A toy of up to 250 g has two rear wheels on one steel axle. One is fixed to it; the part wanted here is the other, which must turn freely on the axle so that the toy can swing round without skidding. The axle is 2.0 mm across and lies 9 mm above the floor. It ends in a head 3.6 mm across. Between the head and the toy's floor plate there are 4.6 mm for the wheel. The wheel's opening leaves 10 mm ahead of the axle. The load is 0.7 N at rest, and the speed about 190 rpm on hard, smooth floors, with some dust and seldom any oil. Needed: 100,000 a year.

An axle 9 mm up makes the wheel 18 mm across. It has no grip to provide, so it needs no tyre, and I mould it in one piece from polypropylene, which slides on steel without oil and doesn't crack when the toy is dropped.

The bore is 2.2 mm: 0.2 mm of play keeps it free even with dust. It runs the full width of 4.2 mm, because a short bore would let the wheel wobble. That width leaves 0.4 mm between the head and the floor plate. The hub is 4.4 mm across at its faces, so the whole 3.6 mm head bears on it.

Hub and rim are joined by a web of 1.4 mm in the middle of the width, and the rim is 1.4 mm thick too. Even walls cool without sinking, and the mould simply parts at the web. Both edges of the tread are chamfered by 0.3 mm.

CAD program (CadQuery, mm):

```python
"""Loose wheel. It runs free under the rear axle's head, so that the body turns without skidding.

The axle lies along z. The face toward the floor plate is z = 0; the rim stands 0.2 back there, so that only the hub can rub.
"""

import cadquery as cq

LOOSE_BORE = 2.2
WHEEL_D = 18
WHEEL_W = 4.2


def about(size, middle=0):
    """The two limits of a size that lies about a middle."""
    return middle - size / 2, middle + size / 2


def turned(points):
    """A body of revolution from (radius, height) points."""
    return cq.Workplane("XZ").polyline(points).close().revolve(360, (0, 0, 0), (0, 1, 0))


def bore(low, high, d):
    """A shaft's hole along z, with a lead-in at each end."""
    r = d / 2
    return turned([(0, low), (r + 0.2, low), (r, low + 0.3), (r, high - 0.3), (r + 0.2, high), (0, high)])


d = WHEEL_D
hole = bore(0, WHEEL_W, LOOSE_BORE)

r, web = d / 2, about(1.4, WHEEL_W / 2)
disc = turned([(0, 0), (2.2, 0), (2.3, web[0]), (r - 1.4, web[0]), (r - 1.3, 0.2), (r - 0.3, 0.2), (r, 0.5), (r, WHEEL_W - 0.3), (r - 0.3, WHEEL_W),
               (r - 1.3, WHEEL_W), (r - 1.4, web[1]), (2.3, web[1]), (2.2, WHEEL_W), (0, WHEEL_W)])

result = disc.cut(hole)
```
